A robot's turning camera head stands on four pillars. This plate joins the pillars to the head's base and closes that base from below.

Datum: pan axis, on the plate's top face.
- Pillars: 16 mm across, under the plate at x and y = ±38, M6 threads in their ends.
- Head base: 108 mm square, flat underside, lying on top of the plate. Four M6 bolts on its axes, 45.5 mm out, with nuts above.
- An O-ring under the base, 72 mm inside and 76 mm outside, seals on the plate.
- Slip ring: flange of 44 mm on top, bedded in flange sealant, three M3 screws on a 35 mm circle, sealed with thread locker, leads passing down the middle.
- A plastic cover of 150 mm square surrounds the pillars.
- The head weighs 12 kg, and tips the plate with 10 N m when braking on a ramp.
- Outdoors; 200 a year.

The head's base covers the pillars' screws, so their heads must lie flush and the sealing face must stay flat. That makes this a plain plate with countersinks. I laser it from 6061-T6, 120 mm square, tumble it and paint it.

Thickness comes from those screws. An M6 countersink goes 3.5 mm deep, and 6 mm leaves 2.5 mm of metal under it. The plate is also thick enough to tap M3 for the slip ring, which saves nuts below. The load is small: 10 N m over bolts 91 mm apart is 110 N each.

The pillar screws lie 54 mm from the axis and the base bolts 45.5 mm. Both are outside the O-ring, so only the slip ring's holes and the 20 mm hole for its leads lie within the sealed circle. The slip ring's flange covers all of them.

CAD program (CadQuery, mm):

```python
"""Head plate."""

import cadquery as cq

PILLAR_AT = 38
HEAD_PLATE = 120
HEAD_PLATE_T = 6
BASE_BOLT_R = 45.5
CLEAR = {3: 3.4, 4: 4.5, 5: 5.5, 6: 6.6, 8: 9}

result = (
    cq.Workplane("XY")
    .rect(HEAD_PLATE, HEAD_PLATE)
    .extrude(-HEAD_PLATE_T)
    .edges("|Z")
    .fillet(6)
    .faces(">Z")
    .workplane(origin=(0, 0, 0))
    .hole(2 * 10)
    .rarray(2 * PILLAR_AT, 2 * PILLAR_AT, 2, 2)
    .cskHole(CLEAR[6], round(2.24 * 6 + 0.05, 1), 90)
    .polarArray(BASE_BOLT_R, 0, 360, 4)
    .hole(CLEAR[6])
    .polarArray(35 / 2, 0, 360, 3)
    .hole(3)
)
```
